We need the cover for one rear corner of a mobile robot's base, the right one as seen from behind. It hides the chassis and takes knocks from shoes and trolleys, say 100 N by hand.

Datum: the robot's middle on the floor; seen from behind, x runs to the right, y forward and z up.

- The rear's outer surface at z = 110, 205 and 310 passes through y = −319, −323.5, −319 at x = 150; y = −270, −280, −269 at x = 214; y = −231, −247, −229 at x = 239. It ends there.
- The battery door ends at x = 145. It is taken off often.
- The rear cover's lower edge is at z = 326.
- The side cover's edge runs 5 mm ahead of the surface's end.
- A mounting block at x = 152 to 198, z = 185 to 225 will be shaped to your inner face and bonded to it.
- Stay 35 mm off the floor.

Indoor use, white, 50 a year. There is no money for a hardened mould.

A doubly curved white shell at 50 a year points to thermoforming: an open mould costs a fraction of an injection mould. ABS sheet forms well and takes knocks, and its colour goes right through, so scratches show little.

The surface stands farthest out near z = 205 and falls away above, below and toward the side. It has no undercut, and the sheet lifts off the mould toward the rear.

The wall is drawn 3 mm throughout. The sheet thins as it stretches: at z = 205 about 124 mm of wall comes from 92 mm of sheet, so 4 mm sheet ends near 3 mm on average, and thinner toward the side.

The mounting block in the brief backs it near its most exposed height, but is too short for a knock on the skirt. There 100 N would act 143 mm below the block: 14,300 Nmm on 125 mm of 3 mm wall is 76 MPa if it bends like flat sheet, and ABS yields near 40 MPa. The curve would relieve only part of this, as that block grips just half the width. So the block's designer is asked to make it reach from z = 80 to z = 285, and out to x = 214. That leaves at most 39 mm free below and above it, and 21 MPa by the same sum; if only the 80 mm of wall that it grips took the load, it would be 33 MPa. The other rear corner needs the block's mirror image, as this one doesn't fit there turned over. The cover's inner face is smooth over the whole of the block, and the model draws only the cover.

A router trims the piece out of the formed sheet. The inner edge is at x = 147 and the top at z = 324, which leaves 2 mm to the battery door and to the rear cover, so the door comes off without rubbing. The outer edge follows the surface's end at x = 239. The skirt ends 42 mm above the floor. The piece has no flanges or bosses, because the block behind it does the holding.

CAD program (CadQuery, mm):

```python
"""Left corner: the left as seen from the robot's front, the right as seen from behind."""

import math
import cadquery as cq

Z = cq.Vector(0, 0, 1)
SKIRT = 42
SKIN_T = 3
SKIN_X = 239
SKIN_ROWS = [(0, 331, 176), (110, 345, 231), (205, 349.5, 247), (310, 345, 229), (425, 330, 178)]  # height; how far out the middle lies, and the seam with the side cover
DOOR_W = 290
DOOR_TOP = 324
DOOR_GAP = 2


def block(x, y, z):
    """A box between two values on each axis."""
    return (
        cq.Workplane("XY")
        .box(x[1] - x[0], y[1] - y[0], z[1] - z[0], centered=False)
        .translate((x[0], y[0], z[0]))
    )


def skin_row(z):
    """How far out the middle and the seam lie at this height: a curve through the rows."""
    weights = [math.prod((z - other[0]) / (row[0] - other[0]) for other in SKIN_ROWS if other is not row) for row in SKIN_ROWS]
    return [sum(w * row[k] for w, row in zip(weights, SKIN_ROWS)) for k in (1, 2)]


def plan_curve(z, inset):
    middle, seam = skin_row(z)
    rise = middle - seam
    half = [(0, 0), (80, 7), (150, 26), (186, 40 + 0.04 * rise), (214, 0.5 * rise + 18), (SKIN_X, rise), (SKIN_X + 11, 1.2 * rise + 8)]
    plan = cq.Edge.makeSpline(
        [cq.Vector(x, y - middle, z) for x, y in [(-x, y) for x, y in half[:0:-1]] + half],
        parameters=[-350, -310, -255, -200, -155, -80, 0, 80, 155, 200, 255, 310, 350],
    )
    return [plan.positionAt(k / 24) + Z.cross(plan.tangentAt(k / 24)) * inset for k in range(25)]


def plan_section(z, inset):
    points = plan_curve(z, inset)
    back = [points[-1], cq.Vector(points[-1].x, -60, z), cq.Vector(points[0].x, -60, z), points[0]]
    return cq.Wire.assembleEdges(
        [cq.Edge.makeSpline(points, parameters=list(range(25)))]
        + [cq.Edge.makeLine(a, b) for a, b in zip(back, back[1:])]
    )


def nose(inset=0):
    """The base's outer body behind the side covers, lofted through plan sections; the rear is toward -Y."""
    return cq.Workplane(obj=cq.Solid.makeLoft([plan_section(z, inset) for z in range(0, 421, 70)]))


def skin(x, z):
    """A field of the formed wall."""
    return nose().intersect(block(x, (-400, -150), z)).cut(nose(SKIN_T))


result = skin((DOOR_W / 2 + DOOR_GAP, SKIN_X), (SKIRT, DOOR_TOP))
```
